Roof of a racing quadcopter's electronics bay; the battery rides on it. Positions are in mm from the plate's centre, y toward the nose.

- Rests on six 5 mm posts with M3 threads: (±13.4, ±49.2) and (±17.3, 20.7).
- Battery: 80 g, up to 30 mm wide, near the middle, under a 20 mm strap. In a crash the strap pulls 39 N off the roof, half each side.
- A 1 mm camera plate, leaning 21°, pushes two tabs through at x 4.9 to 14.5 each side and bears backward at y 30.4. Beside the tabs it stands 0.4 mm higher than the posts, and the roof must yield to that and keep it pressed.
- At the tail, on the centre line: an antenna socket, 1/4-36 thread.
- A 6 mm battery lead passes through on either side.
- Propellers sweep 76.2 mm circles about (±59.1, ±46.2); stay outside them.
- Must not short a bare board. Light. 3,000 yearly.

The roof has to be strong under the strap yet springy over the camera plate. Routed FR4, 1.2 mm thick, does both and insulates.

The crash pull bends the plate between the middle and rear posts, 69.9 mm apart. The worst section is beside the rear cross window, where about 20 mm of width is left: 570 N mm / (20 x 1.2² / 6) = 120 MPa, against 300 MPa. At 0.8 mm it would be 270 MPa.

The strap slots are 25.2 x 3.5 mm, at x ±16.2, which leaves about 3 mm open beside a 30 mm battery. The front tab slots sit at y 31.4, with end reliefs so that square tabs seat; a second pair lies at y -44.7. Lead and antenna holes are 6.5 mm, and the antenna's leaves a 1 mm web to the tail edge, the plate's weak spot.

The flanks are single arcs, 40.8 mm across the middle, and clear the propeller circles by about 2 mm. Waisted openings and long slots lighten the rest.

The part in CadQuery (millimetres):

```python
"""Top plate, drawn upside down: the battery's face is at z = 0, and +z points into the bay."""

import cadquery as cq
from math import cos, radians, sin, tan

TOP_T = 1.2
CAMERA_T = 1
BODY_L = 109.5
NOSE_RAKE = 10.5
NOSE_TIP_R = 10
NOSE_CORNER_R = 1.5
TOP_NOSE_W, TOP_WAIST_W, TOP_TAIL_W = 36.8, 40.8, 35.2  # the top plate's flanks are single arcs
TOP_NOSE_CORNER_R = 3
M3_CLEAR_D = 3.2
END_POST_X, END_POST_Y = 13.4, 49.2  # screw head and standoff bear on whole laminate, clear of the tab slot
MID_POST_X, MID_POST_Y = 17.3, 20.7
POSTS = [(side * x, y) for x, y in ((END_POST_X, END_POST_Y), (MID_POST_X, MID_POST_Y), (END_POST_X, -END_POST_Y)) for side in (-1, 1)]
STANDOFF_L = 35
HEAD_H = 1.65
TAB_X = 9.5
TAB_SLOT_L, TAB_SLOT_W = 10.2, 2
TAB_RELIEF_W, TAB_RELIEF_L = 2, 3.2  # across each end of a slot, so that a square tab seats; cut short of the screw heads
TAB_SLOT_Y = 44.7
TAB_H = 1.3  # above the shoulder
TOP_Z = HEAD_H
BAY_Z = TOP_Z + TOP_T
MAIN_Z = BAY_Z + STANDOFF_L
CAMERA_TILT = 21  # the lens looks up by this angle in flight
CAMERA_NIP = 0.4  # the shoulders stand this much higher than the standoffs; the top plate, drawn flat, springs out by it
CAMERA_H = (STANDOFF_L + CAMERA_NIP - CAMERA_T * sin(radians(CAMERA_TILT))) / cos(radians(CAMERA_TILT))  # over the shoulders
CAMERA_Z = MAIN_Z - (STANDOFF_L + CAMERA_NIP) / 2
CAMERA_Y = TAB_SLOT_Y + TAB_SLOT_W / 2 - (CAMERA_H / 2 + TAB_H) * sin(radians(CAMERA_TILT)) - CAMERA_T / 2 * cos(radians(CAMERA_TILT))
CAMERA_SLOT_Y = CAMERA_Y - (CAMERA_Z - TOP_Z) * tan(radians(CAMERA_TILT)) - CAMERA_T / 2 / cos(radians(CAMERA_TILT)) + TAB_SLOT_W / 2
ANTENNA_D, ANTENNA_Y = 6.5, -50.3  # SMA bulkhead, 1/4-36; set in to leave the router a 1 mm web
LEAD_HOLE_D, LEAD_HOLE_X, LEAD_HOLE_Y = 6.5, 11.3, 10.8
STRAP_SLOT_X, STRAP_SLOT_Y, STRAP_SLOT_L, STRAP_SLOT_W = 16.2, -6.7, 25.2, 3.5
LONG_SLOT_X, LONG_SLOT_W = 10.7, 2.3
LONG_SLOTS = [(-32.4, 18.4), (22.3, 14)]  # y, length
CROSS_WINDOW_W, CROSS_WINDOW_L, CROSS_WINDOW_R, CROSS_WINDOW_Y = 13.5, 7, 1, 15.3
CROSS_WINDOW_YS = (CROSS_WINDOW_Y, -CROSS_WINDOW_Y)  # alike fore and aft
BONE_W, BONE_WAIST, BONE_POINT, BONE_R = 6.4, 4, 3, 1  # waisted openings on the centre line
BONE_L, END_BONE_Y = 24, 32
END_BONE_YS = (-END_BONE_Y, END_BONE_Y)  # alike fore and aft
MID_BONE_L = 17


def bone(length):
    shoulder = length / 2 - BONE_POINT
    return (
        cq.Workplane("XY")
        .moveTo(BONE_W / 2, -shoulder)
        .threePointArc((BONE_WAIST / 2, 0), (BONE_W / 2, shoulder))
        .lineTo(0, length / 2)
        .lineTo(-BONE_W / 2, shoulder)
        .threePointArc((-BONE_WAIST / 2, 0), (-BONE_W / 2, -shoulder))
        .lineTo(0, -length / 2)
        .close()
        .extrude(TOP_T)
        .edges("|Z")
        .fillet(BONE_R)
    )


end_bone, mid_bone = bone(BONE_L), bone(MID_BONE_L)
nose = (TOP_NOSE_W / 2, BODY_L / 2 - TOP_NOSE_W / 2 * tan(radians(NOSE_RAKE)))
tail = (TOP_TAIL_W / 2, TOP_TAIL_W / 2 * tan(radians(NOSE_RAKE)) - BODY_L / 2)
plate = (
    cq.Workplane("XY")
    .moveTo(0, -BODY_L / 2)
    .lineTo(*tail)
    .threePointArc((TOP_WAIST_W / 2, 0), nose)
    .lineTo(0, BODY_L / 2)
    .lineTo(-nose[0], nose[1])
    .threePointArc((-TOP_WAIST_W / 2, 0), (-tail[0], tail[1]))
    .close()
    .extrude(TOP_T)
)
plate = plate.edges("|Z").filter(lambda e: abs(e.Center().y - tail[1]) < 0.01).fillet(NOSE_CORNER_R)
plate = plate.edges("|Z").filter(lambda e: abs(e.Center().y - nose[1]) < 0.01).fillet(TOP_NOSE_CORNER_R)
plate = plate.edges("|Z").filter(lambda e: abs(e.Center().x) < 1).fillet(NOSE_TIP_R)

for y in END_BONE_YS:
    plate = plate.cut(end_bone.translate((0, y, 0)))
plate = plate.cut(mid_bone)

cross_windows = (
    cq.Workplane("XY")
    .pushPoints([(0, y) for y in CROSS_WINDOW_YS])
    .rect(CROSS_WINDOW_W, CROSS_WINDOW_L)
    .extrude(TOP_T)
    .edges("|Z")
    .fillet(CROSS_WINDOW_R)
)
plate = plate.cut(cross_windows)

strap_slots = (
    cq.Workplane("XY")
    .pushPoints([(side * STRAP_SLOT_X, STRAP_SLOT_Y) for side in (-1, 1)])
    .slot2D(STRAP_SLOT_L, STRAP_SLOT_W, 90)
    .extrude(TOP_T)
)
plate = plate.cut(strap_slots)

for y, length in LONG_SLOTS:
    long_slots = (
        cq.Workplane("XY")
        .pushPoints([(side * LONG_SLOT_X, y) for side in (-1, 1)])
        .slot2D(length, LONG_SLOT_W, 90)
        .extrude(TOP_T)
    )
    plate = plate.cut(long_slots)

between_reliefs = TAB_SLOT_L - TAB_RELIEF_W
tab_slots = [(side * TAB_X, y) for side in (-1, 1) for y in (CAMERA_SLOT_Y, -TAB_SLOT_Y)]
tab_reliefs = [(x + end * between_reliefs / 2, y) for x, y in tab_slots for end in (-1, 1)]
plate = plate.cut(cq.Workplane("XY").pushPoints(tab_slots).rect(between_reliefs, TAB_SLOT_W).extrude(TOP_T))
plate = plate.cut(cq.Workplane("XY").pushPoints(tab_reliefs).slot2D(TAB_RELIEF_L, TAB_RELIEF_W, 90).extrude(TOP_T))

holes = (
    cq.Workplane("XY")
    .pushPoints(POSTS)  # under the standoffs
    .circle(M3_CLEAR_D / 2)
    .extrude(TOP_T)
)
plate = plate.cut(holes)
lead_holes = (
    cq.Workplane("XY")
    .pushPoints([(-LEAD_HOLE_X, LEAD_HOLE_Y), (LEAD_HOLE_X, LEAD_HOLE_Y)])
    .circle(LEAD_HOLE_D / 2)
    .extrude(TOP_T)
)
plate = plate.cut(lead_holes)
plate = plate.cut(cq.Workplane("XY").center(0, ANTENNA_Y).circle(ANTENNA_D / 2).extrude(TOP_T))

result = plate
```
